- Stiffens a cabinet's sheet-steel door crosswise, between two upright stiffeners, so that the door stays flat against its foam seal.
- Datum: the door's inner face and its vertical centre line.
- The stiffeners' facing sides are 585 mm apart, 292.5 mm from the centre line. They stand on the same face.
- One brace lies near the bottom, one below the controller. Cable holders on the door begin 40 mm above the middle of the upper one.
- Load: the seal along the door's bottom pushes outward with 690 × 12 × 0.015 = 124 N. Its squeeze is 2 mm, and the door must not bow by as much.
- The room is damp and dusty, so no hollow may stay without paint.
- 400 a year, two for each door.

Thin sheet bends easily across 585 mm, so it needs some depth behind it. A channel gives that depth for little weight: 25 mm wide and 15 mm high, from 1.5 mm DC01, lasered and bent twice.

The flat base goes against the door and is spot welded there. The legs point inward, away from the sheet, and give the depth. This way round the channel is open, and powder reaches its whole inside. With its legs on the door it would close a pocket that stays bare and rusts.

If one brace took the whole push of the lower seal, as a beam held at its ends, it would bend by 5 × 124 × 583³ / (384 × 210 000 × 1717) = 0.9 mm. That is under half of the foam's squeeze.

The length of 583 mm leaves 1 mm at each end, so the brace drops between the stiffeners without trimming.

The model, in CadQuery:

```python
"""Door brace."""

import cadquery as cq

SHEET = 1.5  # door and frame
STIFFENER = (25, 15)
STIFFENER_X = 305

length = 2 * STIFFENER_X - STIFFENER[0] - 2

inside = (
    cq.Workplane("XY", origin=(0, 0, SHEET))
    .box(STIFFENER[0] - 2 * SHEET, length, STIFFENER[1] - SHEET, centered=(True, True, False))
    .edges("|Y and <Z")
    .fillet(SHEET)
)

result = (
    cq.Workplane("XY")
    .box(STIFFENER[0], length, STIFFENER[1], centered=(True, True, False))
    .edges("|Y and <Z")
    .fillet(2 * SHEET)
    .cut(inside)
)
```
